When a soldering robot starts, its lifting carriage rises until a slotted light barrier sees it. Design the piece on the carriage that interrupts the light.

Measure from the centre of the carriage's end face, which is 20 mm deep and 8 mm high.
- The face has two M2 threads, 2.2 mm in front of and behind the centre.
- The barrier's slot is 3.1 mm wide, and its middle lies 0.75 mm out from the end face. It opens toward the front: its mouth is 11.2 mm behind the centre and its floor 19 mm.
- The barrier is 6.3 mm high. At the top of travel its middle stands 1.5 mm above the centre. With the carriage 10 mm lower, it must be clear.
- No load but its own motion, at 60 mm/s. 400 a year.

Nothing loads this piece, so the slot decides its shape. The slot's middle lies 0.75 mm off the end face, so a flat plate 1.5 mm thick, screwed straight to that face, runs exactly in the middle with 0.8 mm free on each side. No bend and no adjustment are needed. It is laser cut from stainless 304, which is opaque and needs no coating that would add thickness.

The plate reaches 17.5 mm back: 6.3 mm into the slot and 1.5 mm short of its floor. It is 8 mm high, like the face. At the top of travel it covers the barrier's middle by 2.5 mm. With the carriage 10 mm lower, its upper edge is over 4 mm below the barrier.

Two 2.4 mm holes take the M2 screws, and two screws keep it from tilting, which would shift the home position. The corners have a 1 mm radius.

The model, in CadQuery:

```python
"""Home flag."""

import cadquery as cq

CLEAR = {2: 2.4, 2.5: 2.9, 3: 3.4, 4: 4.5, 5: 5.5}
BRACKET_T = 1.5
CARRIAGE_ARM = 8
FLAG_SCREWS, FLAG_REACH = (-2.2, 2.2), 17.5


result = (
    cq.Workplane("YZ")
    .center((FLAG_REACH - 6) / 2, 0)
    .rect(FLAG_REACH + 6, CARRIAGE_ARM)
    .extrude(BRACKET_T)
    .edges("|X")
    .fillet(1)
    .cut(
        cq.Workplane("YZ")
        .pushPoints([(y, 0) for y in FLAG_SCREWS])
        .circle(CLEAR[2] / 2)
        .extrude(BRACKET_T)
    )
)
```
